A vacuum pump lets a little air into its second stage to keep water vapour from condensing. The air must not flow back. This part is the seat of that check valve and also connects the air pipe.

Datum: the flat top of the iron housing, positive upwards. The housing has an M14×1 thread, 11 deep, in a well that ends at −13. A copper ring, 14 by 18 and 1.5 thick, seals on the flat. An 8 mm steel ball on a light spring rises from below to close; its centre is then at about −11.2, and it drops 1 mm to open. The pipe comes from above in an M10×1 taper fitting with 8 mm of thread, whose seat is at +11.5.

Moist air and oil mist, up to 80 °C. It has to come out again for cleaning. One per pump, 1,000 pumps a year.

Moist air would rust plain steel at the sealing edge, so the seat is stainless 303, turned from hexagon bar and passivated. The 17 mm hexagon stays as the spanner hold and leaves 3.5 mm of wall round the M10 thread.

The head is 10 mm high, which with the copper ring puts the fitting at +11.5. The M14×1 shank is 10.5 mm long and ends at −9, above the well's floor. Its lower end has a 90° cone, 7 mm wide at the mouth. An 8 mm ball touches such a cone on a circle of 8 × cos 45° = 5.7 mm. That lies between the 5 mm bore and the mouth, so the ball closes on the cone and not on an edge.

A relief 12.4 mm across under the head lets the thread run out and the shoulder seat flat. The wall there is still 1.7 mm beside the fitting's drilled hole.

CAD program (build123d, mm):

```python
"""Check seat. The ballast ball shuts on the cone in its lower end.

z = 0 is the underside of the head, on the copper ring: 1.5 above the housing's flat top.
"""

from math import radians, tan
from typing import NamedTuple
from build123d import *

CHECK_THREAD, CHECK_L, CHECK_HEX, CHECK_HEAD, CHECK_BORE, CHECK_MOUTH = 14, 10.5, 17, 10, 5, 7
POINT, LARGEST_DRILL = tan(radians(20)), 25  # slope of a drill's point; larger drills are flat
LEAD = tan(radians(30))  # slope of a lead-in
UP = (Align.CENTER, Align.CENTER, Align.MIN)
CUT = Mode.SUBTRACT
WAYS = {"+X": (1, 0, 0), "-X": (-1, 0, 0), "+Y": (0, 1, 0), "-Y": (0, -1, 0), "+Z": (0, 0, 1), "-Z": (0, 0, -1)}


class Holes(NamedTuple):
    """Holes of one size. how: drill, ream, flat (a milled recess) or bore (a fit); a pitch means tapped; lead: width of the lead-in."""
    name: str
    places: list
    way: str
    d: float
    depth: float
    how: str = "drill"
    pitch: float = 0
    thread: float = 0
    lead: float = 0

    @property
    def core(self):
        return self.d if self.how == "ream" else round(self.d - self.pitch + 0.01, 1)


def drill(table, point=POINT):
    for h in table:
        with Locations(*[Plane(p, z_dir=WAYS[h.way]) for p in h.places]):
            Cylinder(h.core / 2, h.depth, align=UP, mode=CUT)
            if h.pitch:
                Cylinder(h.d / 2, h.thread, align=UP, mode=CUT)
            if h.lead:
                Cone(h.d / 2 + h.lead, h.d / 2, h.lead / LEAD, align=UP, mode=CUT)
            if h.how == "drill" and point and h.core <= LARGEST_DRILL:
                with Locations((0, 0, h.depth)):
                    Cone(h.core / 2, 0, h.core / 2 * point, align=UP, mode=CUT)


def turned(profile):
    """A closed (radius, z) profile, revolved."""
    with BuildPart() as piece:
        with BuildSketch(Plane.XZ):
            Polygon(*profile, align=None)
        revolve(axis=Axis.Z)
    return piece.part


def make_ring(bore, outside, length):
    with BuildPart() as ring:
        Cylinder(outside / 2, length, align=UP)
        Hole(bore / 2)
    return ring.part


def groove(root, start, stop):
    add(make_ring(root, root + 20, stop - start).moved(Pos(0, 0, start)), mode=CUT)


CHECK_SHANK = [(CHECK_THREAD / 2 - 0.8, -CHECK_L), (CHECK_THREAD / 2, 0.8 - CHECK_L), (CHECK_THREAD / 2, 0)]
CHECK_RELIEF = (CHECK_THREAD - 1.6, -2, 0)
CHECK_INLET = Holes("tube fitting", [(0, 0, CHECK_HEAD)], "-Z", 10, 12, pitch=1, thread=10)

with BuildPart() as seat:
    with BuildSketch():
        RegularPolygon(CHECK_HEX / 2, 6, major_radius=False)
    extrude(amount=CHECK_HEAD)
    add(turned([(0, CHECK_MOUTH / 2 - CHECK_L), (CHECK_MOUTH / 2, -CHECK_L), *CHECK_SHANK, (0, 0)]))
    groove(*CHECK_RELIEF)
    Hole(CHECK_BORE / 2)
    drill([CHECK_INLET])

result = seat.part
```
